A carbon tube, 42 mm across, carries two downward-facing lift motors and the tail of a drone, and this part is the lower half of the fairing round it; 200 are needed a year. From the tube's axis, with y along it in mm, it meets the upper half at z 0, rests on 51.3 mm round formers at y -200, -48, 374 and 526 and on a 45.1 mm round collar from y 1019, all glued to the tube, and ends at y 1085 against a tail cone of 24 mm radius with a 6 mm wide key reaching 7.5 mm forward and two M4 screws at y 1034 and 1062. Motor bases, 60 mm across, pass downward at y -315 and 652, with 82 mm motors below them and plugs beside the tube reaching x 34, z -14; finned coolers of 31.4 x 122 mm need open air at y -124 and 450, and the sun heats the part to 60 °C.

The tube takes the structural load, so this shell only has to be smooth, light and tough. I form it from 2 mm polycarbonate sheet in a hollow tool, with a plug that evens out the stretch. A half-round is 1.57 times as long as its mouth is wide, which leaves about 1.27 mm, near the 1.2 mm drawn. Splitting at the axis, where the section is widest, lets it come straight out.

It follows the formers closely between the motors, and swells to 98 mm at each one. That roofs over the 82 mm motor hanging below and leaves room for the plugs, while the depth stays near 30 mm.

A router opens 62 mm holes for the motor bases and 33.4 x 125 mm windows for the coolers, so neither touches the sheet. The tail end gets two 4.5 mm screw holes and a 6.3 mm slot for the key.

Glued to carbon, it can't grow freely. From 20 to 60 °C the held strain is 0.26 %, about 6 MPa, which polycarbonate bears.

The model, in CadQuery:

```python
"""Lower boom shell."""

import math
import cadquery as cq

SPLIT = 0.08  # half of the glue line between two shells
CLEAR = {2: 2.4, 3: 3.4, 4: 4.5, 5: 5.5}  # clearance holes
ROTOR_Y = (-315, 652)
BOOM_ROWS = [(y, half, top, bottom, 0, full) for y, half, top, bottom, full in (
    (-399, 0, 0, 0, 2.1), (-382, 28, 17, -17, 2.2), (-350, 44, 28, -27, 2.3), (-315, 49, 31, -30, 2.3), (-280, 44, 31, -30, 2.3),
    (-245, 32, 29, -28, 2.1), (-195, 27, 27, -27, 2), (-50, 27, 27, -27, 2), (45, 29, 24.5, -30, 2), (260, 29, 24.5, -30, 2),
    (370, 27, 27, -27, 2), (530, 27, 27, -27, 2), (582, 33, 29, -28, 2.1), (617, 44, 31, -30, 2.3), (652, 49, 31, -30, 2.3),
    (687, 44, 30, -29, 2.3), (722, 32, 28, -27, 2.1), (770, 26, 26, -26, 2), (990, 24, 24, -24, 2), (1110, 24, 24, -24, 2))]
BOOM_WALL = 1.2
BOOM_END = 1085
MOTOR_BASE_D = 60
CONTROLLER_Y = (-124, 450)
COVER_OPENING = (33.4, 125, 3)
FIN_SCREW_Y = (1034, 1062)
FIN_KEY = (6, 8)


def closed_curve(points):
    count = len(points)
    return cq.Edge.makeSpline([cq.Vector(*p) for p in points], periodic=True, parameters=[k / count for k in range(count + 1)])


def blend(rows, y):
    """A hull's sizes at y, on smooth curves through its rows that close round at the nose."""
    s = [math.sqrt(r[0] - rows[0][0]) for r in rows]
    v = math.sqrt(max(y - rows[0][0], 0))
    k = min(sum(a <= v for a in s) - 1, len(s) - 2)
    h = s[k + 1] - s[k]
    t = (v - s[k]) / h

    def slope(i, c):
        p, q = ((rows[j + 1][c] - rows[j][c]) / (s[j + 1] - s[j]) for j in (max(i - 1, 0), min(i, len(s) - 2)))
        return 2 * p * q / (p + q) if p * q > 0 else 0

    return [(1 - t) ** 2 * ((1 + 2 * t) * rows[k][c] + t * h * slope(k, c)) + t * t * ((3 - 2 * t) * rows[k + 1][c] + (t - 1) * h * slope(k + 1, c)) for c in range(1, 6)]


def hull_row(rows, y, inset=0.0):
    """Half width, top, bottom, widest line and fullness at y, `inset` under the outer face."""
    near = [(blend(rows, y + inset * math.sin(a)), inset * math.cos(a)) for a in (math.radians(d) for d in range(-84, 85, 6))] if inset else [(blend(rows, y), 0)]
    return (min(r[0] - d for r, d in near), min(r[1] - d for r, d in near), max(r[2] + d for r, d in near), *blend(rows, y)[3:])


def hull_point(row, angle):
    half, top, bottom, mid, full = row
    c, s = math.cos(math.radians(angle)), math.sin(math.radians(angle))
    r = (abs(c) ** full + abs(s) ** full) ** (-1 / full)
    return half * r * c, mid + (top - mid if s > 0 else mid - bottom) * r * s


def hull_stations(rows, inset, step):
    nose, end = rows[0][0] + inset, rows[-1][0] - 6
    stations = [nose + d for d in (0.2, 0.9, 2.2, 4.5, 8, 13, 20, 29, 41, 56, 75, 100, 130, 165) if d < 4 * step]
    count = round((end - stations[-1]) / step)
    return stations + [stations[-1] + (end - stations[-1]) * k / count for k in range(1, count + 1)]


def hull(rows, inset, step, seam):
    """The body lofted through a hull's sections; seam: the angle at which each section starts."""
    sections = []
    for y in hull_stations(rows, inset, step):
        row = hull_row(rows, y, inset)
        points = [(x, y, z) for x, z in (hull_point(row, seam + 360 * k / 32) for k in range(32))]
        sections.append(cq.Wire.assembleEdges([closed_curve(points)]))
    return cq.Workplane(obj=cq.Solid.makeLoft(sections))


def boom(inset=0.0, seam=180):
    return hull(BOOM_ROWS, inset, 20, seam)


lower_half = cq.Workplane("XY", origin=(0, -500, -60)).box(160, BOOM_END + 500, 60 - SPLIT, centered=(True, False, False))

motor_openings = cq.Workplane("XY").pushPoints([(0, y) for y in ROTOR_Y]).circle(MOTOR_BASE_D / 2 + 1).extrude(-60)

cover_openings = (
    cq.Workplane("XY")
    .pushPoints([(0, y) for y in CONTROLLER_Y])
    .rect(COVER_OPENING[0], COVER_OPENING[1])
    .extrude(-60)
    .edges("|Z")
    .fillet(COVER_OPENING[2])
)

fin_screws = cq.Workplane("XY").pushPoints([(0, y) for y in FIN_SCREW_Y]).circle(CLEAR[4] / 2).extrude(-60)

key_slot = (
    cq.Workplane("XY", origin=(0, BOOM_END, 0))
    .slot2D(2 * FIN_KEY[1] + FIN_KEY[0], FIN_KEY[0] + 0.3, 90)
    .extrude(-60)
)

result = (
    boom()
    .intersect(lower_half)
    .cut(boom(BOOM_WALL))
    .cut(motor_openings)
    .cut(cover_openings)
    .cut(fin_screws)
    .cut(key_slot)
)
```
